The fixed head of a waiter robot is a round helmet with a dark visor, and this is its front half, 200 a year, wiped daily and seen from close by. From the head's centre it meets the back half on the crosswise upright plane, ends above a neck whose top is 145 mm down, and must not rise above 170 mm; on each side a boss 11.8 mm across passes through it from the ear, on the height of the centre and 16 mm forward. A visor 3 mm thick, 231 mm wide, with its top edge at 52.5 mm above the centre and its chin at 110.5 mm below, has to lie flush in its face.

At 200 a year a large visible shell points to vacuum forming, so this is ABS with a 3 mm wall, trimmed by router and painted. Each half has about twice the area of its opening, so it takes 6 mm sheet to leave 3 mm on average. A hollow tool sets the outer face. The visor, also 3 mm thick, is taped to a liner glued inside the shell, so the two lie flush outside only where the wall round the opening is 3 mm; a thinner wall leaves the visor proud, a thicker one leaves it sunk. Where the wall is thin, the liner must therefore be bedded deeper in gap-filling glue, and where it is thick, the shell must be ground down inside, until a visor laid in the opening is flush.

The helmet is a body of revolution, 278 mm across and 148 mm high above the centre. Split through its axis, each half is widest at the seam and leaves its tool without undercuts. The seam keeps 0.19 mm for glue; filled and painted, it disappears. The chin is cut level at 143 mm down, 2 mm clear of the neck.

The visor's opening is cut straight from the front, 0.5 mm larger all round than the visor, with corners of 4 mm at the top and 20 mm at the jaw. Beside it about 76 mm of shell remains, front to back, which keeps the face stiff and leaves room for the ears. The 12 mm holes for their bosses, one on each side here and one on each side in the back half, 32 mm behind, together stop the helmet from nodding.

The part in CadQuery (millimetres):

```python
"""Helmet front."""

import cadquery as cq

SIDES = (1, -1)  # left, right
WALL = 3
SEAM = 0.19
CHIN = -143
HELMET = [(0, 148), (53, 139), (94, 116), (121, 80), (135, 38), (139, 0), (135, -46), (120, -92), (94, -133), (66, -160)]  # radius, height
VISOR_TOP = (112, 53)
VISOR_CHEEK = (114, -24)
VISOR_JAW = (97, -86)
VISOR_CHIN = -111
VISOR_CORNER = 4
EAR_SCREWS = 32
EAR_BOSS = 12


def helmet_body(out):
    base = cq.Edge.makeSpline([cq.Vector(*p) for p in HELMET], [cq.Vector(1, 0), cq.Vector(-1, -0.8)])
    points = []
    for k in range(17):
        p, t = base.positionAt(k / 16), base.tangentAt(k / 16)
        points.append((p.x - t.y * out, p.y + t.x * out))
    tangents = [base.tangentAt(u).toTuple()[:2] for u in (0, 1)]
    return (
        cq.Workplane("XZ")
        .spline(points, tangents=tangents)
        .lineTo(0, points[-1][1])
        .close()
        .revolve(360, (0, 0), (0, 1))
    )


def visor_outline():
    top, cheek, jaw = VISOR_TOP, VISOR_CHEEK, VISOR_JAW
    window = (
        cq.Sketch()
        .segment((-top[0], top[1]), top)
        .arc((-jaw[0], jaw[1]), (0, VISOR_CHIN), jaw)
    )
    for side in SIDES:
        window = window.arc(*[(side * x, z) for x, z in (top, cheek, jaw)])
    return (
        window.assemble()
        .reset()
        .vertices("<Y")
        .fillet(5 * VISOR_CORNER)
        .reset()
        .vertices(">Y")
        .fillet(VISOR_CORNER)
        .reset()
    )


def make_helmet_front():
    front = cq.Workplane("XZ", origin=(0, -SEAM / 2, CHIN)).box(400, 400, 200, centered=(True, False, False))
    ear_holes = (
        cq.Workplane("XY")
        .cylinder(400, EAR_BOSS / 2)
        .rotate((0, 0, 0), (0, 1, 0), 90)
        .translate((0, -EAR_SCREWS / 2, 0))
    )
    return helmet_body(0).cut(helmet_body(-WALL)).intersect(front).cut(ear_holes)


visor = cq.Workplane("XZ").placeSketch(visor_outline()).extrude(200)

result = make_helmet_front().cut(visor)
```
